Inside a telescopic pole, a twist of the outer tube draws a cone down a screw. Design the ring that the cone spreads against that tube.

Heights are from the top of a fixed stud on the pole's axis. The tube's bore is 23.8 mm. A fixed flange, 23.5 mm across, lies at -3 mm. The stud has a 9.2 mm neck and, from -1.5 to 0, an 11.6 mm head. A fixed M6 nut, 10 mm across flats, stands on it up to +3.

When tight, the cone runs from +6, where its radius is 7.6 mm, to +21, with a 12 degree half-angle. It carries a radial fin 2 mm thick, out to 11 mm radius, by which this ring must turn it. To release, the cone lifts 3 mm; the ring must stay down and let the tube slide freely.

The ring must follow the tube's first twist by itself. The lock has to hold 150 N after 2.5 N m, wet or dry. 30,000 a year.

The ring must be springy enough to rub always, yet spread easily, so it is moulded in PA6 with a wall of only 1.2 mm and one slit.

Nine ribs bring it to 24.3 mm across. The 23.8 mm tube squeezes it by 0.5 mm, so it drags lightly and follows the first twist. Its bore matches the cone as moulded: 6.3 mm radius at the stud's top, opening at 12 degrees over 18 mm. In the tube its radius is up to 0.25 mm less, so the cone jams up to 0.25 / tan 12° = 1.2 mm above the place given. At least 1.8 mm of the 3 mm lift is left, which still frees the ring by 0.4 mm.

The fin stands in the slit. Squeezing closes the slit by 0.5 x π = 1.6 mm, so I flare it from 4 mm at the foot to about 6.5 mm at the top. At the fin's lower end some 3.5 mm stays open for 2 mm of fin. If it pinched the fin, the freed pole would still drag.

At the foot an inward hem with a 10.4 mm hole snaps over the nut and the stud's head, springing open at the slit. It holds the ring down when the cone is drawn out.

The model, in CadQuery:

```python
"""Lock expander. A thin slit ring. Its ribs always rub in the outer tube, so it turns with that tube until the cone jams it there.
Its hem keeps it on the stud when the cone is drawn out of it."""

import math
import cadquery as cq

DRAFT = 0.6
SLOPE = math.tan(math.radians(DRAFT))
PLUG_CHAMFER = 0.6
STUD_H = 3
HEM_D = 10.4
WEDGE, WEDGE_R = 12, 6.3  # half the cone's angle, and its radius at the top of the stud
EXPANDER_D, EXPANDER_L, EXPANDER_WALL, SLIT_W = 24.3, 18, 1.2, 4  # as moulded: the outer tube squeezes it
EXPANDER_RIBS, EXPANDER_RIB_T, EXPANDER_LEAD = 9, 1.5, 1
SLIT_FLARE, RIB_FROM = 3.5, 24  # degrees: the slit widens upward between the first rib and the last, and stays open round the fin


def turned(*corners):
    """A solid of revolution about z, from its corners (radius, z)."""
    return cq.Workplane("XZ").polyline(corners).close().revolve(360, (0, 0, 0), (0, 1, 0))


def core(d, start, end):
    """A drafted bore along z that is d across at its start and widens toward its end."""
    return turned((0, start), (d / 2, start), (d / 2 + abs(end - start) * SLOPE, end), (0, end))


def wedge(z):
    """The radius of the cone at a height above the stud's top."""
    return WEDGE_R + z * math.tan(math.radians(WEDGE))


def funnel(wall, bottom):
    """The expander's bore, or its outside: the wedge over a straight foot."""
    r = WEDGE_R + wall
    return turned((0, bottom), (r + bottom * SLOPE, bottom), (r, 0), (wedge(EXPANDER_L) + wall, EXPANDER_L), (0, EXPANDER_L))


def expander_core():
    """The slit, the bore, and the hole in the hem."""
    low = SLIT_W / 2
    high = low + (STUD_H + EXPANDER_L) * math.tan(math.radians(SLIT_FLARE))
    slit = (
        cq.Workplane("YZ")
        .polyline([(-low, -STUD_H), (low, -STUD_H), (high, EXPANDER_L), (-high, EXPANDER_L)])
        .close()
        .extrude(EXPANDER_D)
    )
    return slit.union(funnel(0, EXPANDER_WALL - STUD_H)).union(core(HEM_D, -STUD_H, 0))


r, crest, foot, hem = EXPANDER_D / 2, EXPANDER_L - EXPANDER_LEAD, -STUD_H, HEM_D / 2
height = EXPANDER_L - foot
shrink = 2 * height * SLOPE
rib = (
    cq.Workplane("XY", origin=(r / 2, 0, foot))
    .rect(r - shrink, EXPANDER_RIB_T - shrink)
    .workplane(offset=height)
    .rect(r, EXPANDER_RIB_T)
    .loft(ruled=True)
)

expander = funnel(EXPANDER_WALL, foot)
for i in range(EXPANDER_RIBS):
    angle = RIB_FROM + i * (360 - 2 * RIB_FROM) / (EXPANDER_RIBS - 1)
    expander = expander.union(rib.rotate((0, 0, 0), (0, 0, 1), angle))

expander = expander.intersect(
    turned((0, foot + hem + PLUG_CHAMFER), (hem + PLUG_CHAMFER, foot), (r + 1, foot), (r + 1, crest - 2 * EXPANDER_LEAD),
           (r - 0.5, EXPANDER_L), (0, EXPANDER_L))
).cut(expander_core())

result = expander
```
